A 0.37 kg obstacle sensor must be held in front of an upright sheet wall in a vehicle's nose, by brackets at its left and right sides. Distances run forward from the wall's face, and up or down from the sensor's screw line.

- Each side of the sensor is flat and upright, with two M4 threads 25 and 48 mm from the wall.
- The sensor's window starts 60 mm from the wall. Nothing may stand beside it.
- A setting cap, 18 mm across, sits on each side 28 mm from the wall and 29 mm above the screw line. It must stay reachable.
- The wall is 3 mm steel and can be drilled and tapped where you need it. It is free for 69 mm above the line and 51 mm below.
- The sensor's aim must not shift when the vehicle hits floor joints; take 5 g.
- 600 a year, for both sides together.

Each bracket is an angle: an arm along the sensor's side and a foot on the wall. It is 3 mm S235, laser-cut, bent once and powder coated.

The arm is 57 mm long, so it ends 3 mm short of the window. It is 22 mm high, which leaves 9 mm below the setting cap. Two 4.5 mm holes take the sensor's screws.

At 5 g the sensor pulls with about 18 N, so strength is no issue; nodding is. The foot therefore widens to 80 mm in height and has three 3.4 mm holes for M3 screws, 30 mm apart. The hole line lies 19 mm out from the sensor's side, where a driver passes the sensor.

The shape is symmetrical about the screw line. Turned over, the same piece fits the other side, so there is no left and right version.

CAD program (build123d, mm):

```python
"""Scanner ear. Its foot lies on the recess wall (x = 0), its arm on the scanner's side (y = 0)."""

from build123d import *

CLEAR = {3: 3.4, 4: 4.5, 5: 5.5, 6: 6.6, 8: 9, 10: 11}
SKIN = 3
SKIN_BEND = 4
RECESS_X = 790
SCANNER = (52, 110, 56)
EAR_FOOT_Y = 74
EAR_FOOT_SPAN = 60
EAR_SCREWS_X = (815, 838)
UPRIGHT, ACROSS = Rot(90, 0, 0), Plane.YZ.location


def outline(corners, plane=Plane.XY):
    """A sketch through corners (u, v) or (u, v, radius)."""
    with BuildSketch() as sketch:
        Polygon(*(c[:2] for c in corners), align=None)
        for u, v, radius in (c for c in corners if len(c) == 3):
            fillet(sketch.vertices().sort_by_distance((u, v, 0))[0], radius)
    face = sketch.sketch.face()
    return plane * (face if face.normal_at().Z > 0 else -face)


def folded(line, t, radius, plane=Plane.XZ):
    """The section of a bent sheet: one face follows the line, and the metal lies to its right."""
    points = [Vector(*p) for p in line]
    ways = [(b - a).normalized() for a, b in zip(points, points[1:])]
    near, far = [], []
    for k, p in enumerate(points):
        a, b = ways[max(k - 1, 0)], ways[min(k, len(ways) - 1)]
        q = p + Vector(a.Y + b.Y, -a.X - b.X) * (t / (1 + a.dot(b)))
        turn = a.cross(b).Z
        radii = ((), ()) if abs(turn) < 1e-9 else ((radius,), (radius + t,)) if turn > 0 else ((radius + t,), (radius,))
        near.append((p.X, p.Y, *radii[0]))
        far.append((q.X, q.Y, *radii[1]))
    return outline(near + far[::-1], plane)


def holes(points, d, depth=None, on=Location()):
    """Holes square to the plane that on places."""
    with Locations(*(on * Pos(*p) for p in points)):
        Hole(d / 2, depth)


EAR_FOOT_HOLES = [k * EAR_FOOT_SPAN / 2 for k in (-1, 0, 1)]

foot_y, arm_w, foot_h = EAR_FOOT_Y - SCANNER[1] / 2, 22, EAR_FOOT_SPAN + 20
with BuildPart() as ear:
    extrude(folded([(EAR_SCREWS_X[1] - RECESS_X + 9, 0), (0, 0), (0, foot_y + 9)], SKIN, SKIN_BEND, Plane.XY), arm_w / 2, both=True)
    with BuildSketch(Plane.YZ):
        with Locations((foot_y, 0)):
            RectangleRounded(18, foot_h, 4)
    extrude(amount=SKIN)
    holes([(foot_y, z) for z in EAR_FOOT_HOLES], CLEAR[3], on=ACROSS)
    holes([(x - RECESS_X, 0) for x in EAR_SCREWS_X], CLEAR[4], on=UPRIGHT)

result = ear.part
```
